- Encloses the lower end of a moving column under a scanner's housing, and lets the operator see it.
- Datum: x from the housing's middle, y from the bridge's front, depth down from the housing's underside.
- Fixing: M4 threads in the underside at x ±159, y -215 and -155. The housing ends at x ±170.
- Column, with its arm and screw heads: x -55 to 40, y -208 to -55. It comes down to a depth of 206 mm.
- A flat clear panel, 3 mm thick, will be glued across the front, with its outer face at y -236.
- The part must come off forward with the column down, and must not hold water.
- A floor grating lies 290 mm below the housing.
- Load: drips, and its own weight while the carriage brakes at about 20 m/s².
- Six a year, at room temperature.

To come off forward past a lowered column, the part has to be open at the back, and that opening also drains it. This makes it a channel with two feet, which one strip can form. At six a year a mould for a deep-drawn cup would not pay.

The strip is 3 mm clear acrylic, laser-cut and bent hot along four lines, with a 3 mm inside radius. Acrylic also glues cleanly to the front panel.

It is 215 mm deep outside and 212 inside, so the column stops 6 mm above the floor. The walls stand 286 mm apart outside, which leaves the screws at ±159 free for a driver. The feet end flush with the housing at ±170 and have two 4.5 mm holes each.

The strip is 186 mm wide, from y -233, where the panel goes on, to y -47, 8 mm behind the arm. With the panel it weighs about 0.7 kg, so braking loads the four screws with only 14 N.

CAD program (FreeCAD, mm):

```python
"""Cup."""

import FreeCAD as App
import Part
from FreeCAD import Vector

UP = Vector(0, 0, 1)
BACK = Vector(0, 1, 0)
SIDES = (-1, 1)
CLEAR = {3: 3.4, 4: 4.5, 5: 5.5, 6: 6.6, 8: 9, 10: 11}  # ISO 273 clearance holes
CASE = {"lower": 170}
CUP_HALF, CUP_DEEP, CUP_Y, CUP_T, CUP_SCREWS = 143, 215, (-236, -44), 3, [(s * 159, y) for s in SIDES for y in (-215, -155)]


def holes(d, mouths, way, depth):
    return [Part.makeCylinder(d / 2, depth, p, way) for p in mouths]


def folded(line, t, bend, span):
    """Sheet of thickness t, folded along its middle line with the inner radius bend."""
    line = [Vector(x, span[0], z) for x, z in line]
    ways = [(b - a).normalize() for a, b in zip(line, line[1:])]
    faces, radii = {s: [] for s in SIDES}, []
    for point, before, after in zip(line, [ways[0], *ways], [*ways, ways[-1]]):
        mitre = (before + after) * (1 / (1 + before.dot(after)))
        turn = before.x * after.z - before.z * after.x
        for s in SIDES:
            faces[s].append(point + Vector(-mitre.z, 0, mitre.x) * (s * t / 2))
            if abs(turn) > 1e-6:
                radii.append((faces[s][-1], bend if s * turn > 0 else bend + t))
    outline = faces[-1] + faces[1][::-1]
    section = Part.Face(Part.makePolygon(outline + outline[:1]))
    length = span[1] - span[0]
    sheet = section.extrude(BACK * length)
    for radius in (bend, bend + t):
        middles = [corner + BACK * (length / 2) for corner, r in radii if r == radius]
        edges = [e for e in sheet.Edges if any(e.CenterOfMass.distanceToPoint(m) < 1e-3 for m in middles)]
        sheet = sheet.makeFillet(radius, edges)
    return sheet


def make_cup():
    """Open at the back, where it drains and slides off the column's end. z is the depth under the housing, so the cup is drawn upside down."""
    t = CUP_T
    half = [(CUP_HALF - t / 2, CUP_DEEP - t / 2), (CUP_HALF - t / 2, t / 2), (CASE["lower"], t / 2)]
    cup = folded([(-x, z) for x, z in half[::-1]] + half, t, t, (CUP_Y[0] + t, CUP_Y[1] - t))
    return cup.cut(holes(CLEAR[4], [Vector(x, y, 0) for x, y in CUP_SCREWS], UP, t))


result = make_cup()
Part.show(result)
```
